- Main housing of the steering gearbox on a toy car's front axle.
- Datum: car's centre line at output-shaft height; x across, y up, z rearward from the motor's mounting face.
- Motor ahead, at x -15: 4.8 mm collar, can flats 6 mm above and below its axis.
- Output: 6 mm shaft at x 14, with a potentiometer on it in front. Inside, it carries a toothed sector, 79° wide and 14.4 mm from axis to tip, which swings 28.5° to each side of the line to the first pin.
- Gear pins, 2 x 20 mm, at x -3, y 0 and x 0.9, y 11.9. Wheels up to 19.7 mm across; the gears on the first pin are 16 mm long together. The second pin carries a slip clutch, from z 5.4 to 12.9.
- Axle pads at x ±31.5, y -11.5, z 12.7, with pilots for 2.3 mm screws.
- A lid closes the rear, a cover the front.
- Loads: 24 N on the first pin; 28 N on the output's front bearing when a wheel is knocked.
- Grease inside, dust outside. 5,000 a year.

Gear centres matter most here, so motor, pins and output are all located in one wall. It is a 1.6 mm floor in an ABS moulding that is otherwise an open tray, 16.5 mm deep, leaving the gears 0.5 mm in all.

The motor's collar sits in a 4.85 mm hole, which sets the first mesh, and a ledge under its flat stops the can from turning. Small bosses deepen the pins' seats. The output runs in a 6.25 mm hole; 28 N on 6 x 1.6 mm is 3 MPa.

The outline follows the gears, with a round hump over the upper wheel. Three full-depth posts take screws from both sides, for lid and cover alike, and two dowels place the cover. Two lugs, 2.4 mm thick, rest on the axle's pads; their holes are the only features that need a slide.

The model, in CadQuery:

```python
"""Steering case. z = 0 is the chamber's floor."""

from math import cos, radians, sin, tan
import cadquery as cq

SHELL = 1.6
DRAFT, RIB_DRAFT = 1.0, 0.6
PILOT = 1.8
CLEAR = 2.5
BOSS_D = 5.2
MODULE = 0.5
Z_PINION = 10
Z_BIG = 38
Z_SMALL = 12
Z_SECTOR = 56
PIN_D = 2
END_PLAY = 0.2


def centres(z1, z2):
    return MODULE * (z1 + z2) / 2


DOWEL_D = 2
STEER_Z = 28
STEER_OUT_X = 14
BOX_BACK = -2.5
BOX_DEPTH = 16.5
BOX_PAD = (31.5, 4.5, 16.5)
BOX_RIM = BOX_BACK + SHELL
BOX_FLOOR = BOX_RIM + BOX_DEPTH
STEER_PIN_1 = (STEER_OUT_X - centres(Z_SMALL, Z_SECTOR), 0)
STEER_PIN_2 = (STEER_PIN_1[0] + centres(Z_SMALL, Z_BIG) * cos(radians(72)), centres(Z_SMALL, Z_BIG) * sin(radians(72)))
STEER_MOTOR = (STEER_PIN_1[0] - centres(Z_PINION, Z_BIG), 0)
STEER_STACK = (0.7, 4.8, 8.8)
STEER_PIN_L = 20
STEER_SHAFT_D = 6
CLUTCH_WEB = 1
BOX_SCREWS = [(23.6, 8.9), (23.6, -8.3), (-20.9, 10.8)]
BOX_DOWELS = [(18, -9.3), (8.2, 9.4)]
STEER_CAN = (15.5, 12, 18.6, 4.8, 1.5, 5.9)  # 030-size flat can
UP, DOWN = 1, -1
SIDES = (-1, 1)


def lean(height, draft=DRAFT):
    return abs(height) * tan(radians(draft))


def inset(points, by):
    """A counter-clockwise outline with each side moved inward."""
    moved = []
    for a, b, c in zip(points[-1:] + points[:-1], points, points[1:] + points[:1]):
        n, m = (cq.Vector(p[1] - q[1], q[0] - p[0]).normalized() for p, q in ((a, b), (b, c)))
        corner = cq.Vector(*b) + (n + m) * (by / (1 + n.dot(m)))
        moved.append((corner.x, corner.y))
    return moved


def turned(profile, at=(0, 0, 0), along=UP):
    """A closed profile of (radius, height), revolved about a vertical axis."""
    points = [(r, along * h) for r, h in profile]
    return cq.Workplane("XZ").polyline(points).close().revolve(360, (0, 0), (0, 1)).translate(at)


def boss(d, at, height, along=UP, draft=DRAFT):
    """A round boss, d across at its tip, that rises from at."""
    return turned([(0, 0), (d / 2 + lean(height, draft), 0), (d / 2, height), (0, height)], at, along)


def seat(d, at, depth, along=UP):
    """A hole with a lead-in, for a pin or a collar."""
    return turned([(0, 0), (d / 2 + 0.3, 0), (d / 2, 0.3), (d / 2, depth), (0, depth)], at, along)


def pilot(at, depth, along, d=PILOT):
    """A screw's pilot hole with its lead-in and draft."""
    mouth = d / 2 + 0.03
    return turned([(0, 0), (mouth + 0.25, 0), (mouth, 0.25), (mouth - lean(depth, RIB_DRAFT), depth), (0, depth)], at, along)


def dowel(at, along):
    return turned([(0, 0), (DOWEL_D / 2, 0), (DOWEL_D / 2, 1.6), (DOWEL_D / 2 - 0.3, 2), (0, 2)], at, along)


def box_wall(wall, z0, z1, draft):
    """The box's outline with the hump over its middle gear, or the room inside its wall."""
    points = inset([(-24.8, -10.4), (6, -16.2), (13, -16.2), (27.5, -11.2), (27.5, 12.6), (-24.8, 14.8)], wall)
    outline = cq.Sketch().polygon(points + points[:1]).vertices("<X or >X").fillet(3.6 - wall)
    body = cq.Workplane("XY", origin=(0, 0, z0)).placeSketch(outline).extrude(z1 - z0, taper=draft)
    r = 12.3 - wall
    hump = turned([(0, z0), (r, z0), (r - lean(z1 - z0, draft), z1), (0, z1)], (*STEER_PIN_2, 0))
    return body.union(hump)


PIN_SEAT = (STEER_PIN_L - BOX_DEPTH) / 2 + 0.1
LUG_T = 2.4
CLUTCH_FRONT = STEER_STACK[1] - CLUTCH_WEB - END_PLAY

lug = BOX_PAD[2] - STEER_Z
lug_end = BOX_PAD[0] + 3.6

case = box_wall(0, BOX_DEPTH, -SHELL, RIB_DRAFT)
for s in SIDES:
    case = case.union(
        cq.Workplane("XY", origin=(s * (22.5 + lug_end) / 2, lug + LUG_T / 2, BOX_DEPTH))
        .rect(lug_end - 22.5, LUG_T + 0.08)
        .extrude(BOX_FLOOR - BOX_PAD[1] - 3.8 - BOX_DEPTH, taper=RIB_DRAFT)
    )
case = case.cut(box_wall(SHELL, BOX_DEPTH, 0, RIB_DRAFT))

for x, y in BOX_SCREWS:
    case = case.union(boss(BOSS_D + 0.2, (x, y, 0), BOX_DEPTH, UP, RIB_DRAFT))
case = case.union(boss(3.9, (*STEER_PIN_2, 0), CLUTCH_FRONT))
for x, y in (STEER_PIN_1, STEER_PIN_2):
    case = case.union(boss(4.2, (x, y, -SHELL), PIN_SEAT + 1.1 - SHELL, DOWN))
case = case.union(
    cq.Workplane("XY", origin=(STEER_MOTOR[0], -STEER_CAN[1] / 2 - 0.6, -SHELL))
    .rect(7, 1.1)
    .extrude(-2.5)
)
for x, y in BOX_DOWELS:
    case = case.union(dowel((x, y, -SHELL), DOWN))

for spot, mouth in ((STEER_PIN_1, 0), (STEER_PIN_2, CLUTCH_FRONT)):
    case = case.cut(seat(PIN_D + 0.02, (*spot, mouth), mouth + PIN_SEAT, DOWN))
case = case.cut(
    cq.Workplane("XY", origin=(STEER_OUT_X, 0, -SHELL)).circle((STEER_SHAFT_D + 0.25) / 2).extrude(SHELL)
)
case = case.cut(seat(STEER_CAN[3] + 0.05, (*STEER_MOTOR, -SHELL), SHELL))  # the motor's collar sets the first mesh
for x, y in BOX_SCREWS:
    case = case.cut(pilot((x, y, -SHELL), 8.2, UP))
    case = case.cut(pilot((x, y, BOX_DEPTH), 8.2, DOWN))
for s in SIDES:
    case = case.cut(
        cq.Workplane("XZ", origin=(s * BOX_PAD[0], lug - 1, BOX_FLOOR - BOX_PAD[1]))
        .circle(CLEAR / 2)
        .extrude(-(LUG_T + 2))
    )

result = case
```
